Turned by a gloved thumb, this piece sets the opening of a pipe wrench and then carries the grip. Datum: the axis of the jaw's shank, at the ledge where the nut rests.

- Shank: flat, 12 mm thick, with a right-hand thread on its two narrow edges. Major diameter 22.2 mm, root 17.6 mm, pitch 4.233 mm, 29° form, groove flat 1.85 mm.
- The aluminium housing's face is 19.6 mm above the ledge, 22.4 mm thick, with a 13 mm slot for the shank. It yields at 200 MPa.
- Under load the nut pushes up on that face with 15 kN, first on its front rim.
- A wall stands 14.5 mm in front of the axis. The sides and rear are open.
- The head beside it is 24 mm thick; the whole tool may be 35 mm.
- Sand, cement dust and rain must not jam it.
- 10,000 pieces a year.

At 28.5 mm across, the nut clears the front wall and stands about 2 mm proud of the head on each side, where the thumb reaches it. At 15 mm wide it holds 3.5 turns and leaves 4.6 mm of float in its gap.

Only the shank's two edges carry thread, so the 15 kN rests on about 180 mm² of flank, or 83 MPa. C45 hardened to 34 HRC bears that easily. On the housing the end face finds about 147 mm², or 100 MPa on the aluminium once it lies flat.

It is a round part, so it is turned from bar, knurled, threaded, hardened and blackened. The thread has about 0.3 mm of play along the axis and 0.3 mm at the roots, for grit and for movement in hardening. Two diamond-knurled bands give grip, with a plain groove between them. Chamfers break the rims and lead the shank in.

The part in CadQuery (millimetres):

```python
"""Nut."""

from math import radians, tan
import cadquery as cq

MAJOR, PITCH, THREAD_ANGLE, THREAD_DEPTH, THREAD_PLAY = 22.2, 25.4 / 6, 29, 2.3, 0.3
NUT_FLAT = 1.35
NUT_D = 28.5
NUT_W = 15
NUT_GROOVE_D = 26.8
NUT_GROOVE_W = 4.2
NUT_CHAMFER = 0.3
NUT_MOUTH = 0.5
NUT_BORE, NUT_ROOT, NUT_BAND = MAJOR - 2 * (THREAD_DEPTH - THREAD_PLAY), MAJOR + 2 * THREAD_PLAY, (NUT_W - NUT_GROOVE_W) / 2
KNURL_TEETH, KNURL_ANGLE, KNURL_DEPTH = 48, 30, 0.35


def thread_groove(flat, root_r, open_r, start, turns):
    """Turns of the groove about z, each beginning on the -y side. Its flat lies at root_r, and it widens toward open_r."""
    wide = flat / 2 + abs(open_r - root_r) * tan(radians(THREAD_ANGLE / 2))
    helix = cq.Workplane(obj=cq.Wire.makeHelix(PITCH, PITCH, root_r))
    turn = (
        cq.Workplane("XZ")
        .polyline([(root_r, -flat / 2), (open_r, -wide), (open_r, wide), (root_r, flat / 2)])
        .close()
        .sweep(helix, isFrenet=True)
        .rotate((0, 0, 0), (0, 0, 1), -90)
    )
    return [turn.translate((0, 0, start + k * PITCH)) for k in range(turns)]


nut = (
    cq.Workplane("XY")
    .circle(NUT_D / 2)
    .circle(NUT_BORE / 2)
    .extrude(NUT_W)
    .edges(cq.selectors.RadiusNthSelector(-1))
    .chamfer(NUT_CHAMFER)
    .edges(cq.selectors.RadiusNthSelector(0))
    .chamfer(NUT_MOUTH)
)
nut = nut.cut(
    cq.Workplane("XY", origin=(0, 0, NUT_BAND))
    .circle(NUT_D)
    .circle(NUT_GROOVE_D / 2)
    .extrude(NUT_GROOVE_W)
)
for turn in thread_groove(NUT_FLAT, NUT_ROOT / 2, NUT_BORE / 2 - 0.5, -PITCH / 2, 5):
    nut = nut.cut(turn)

# diamond knurl on both bands
for angle in (KNURL_ANGLE, -KNURL_ANGLE):
    tooth = (
        cq.Workplane("XY")
        .box(KNURL_DEPTH * 2**0.5, KNURL_DEPTH * 2**0.5, NUT_BAND + 2)
        .rotate((0, 0, 0), (0, 0, 1), 45)
        .rotate((0, 0, 0), (1, 0, 0), angle)
        .val()
    )
    for z in (NUT_BAND / 2, NUT_W - NUT_BAND / 2):
        teeth = (
            cq.Workplane("XY", origin=(0, 0, z))
            .polarArray(NUT_D / 2, 0, 360, KNURL_TEETH)
            .eachpoint(lambda loc: tooth.moved(loc), useLocalCoordinates=True)
        )
        nut = nut.cut(teeth)

result = nut
```
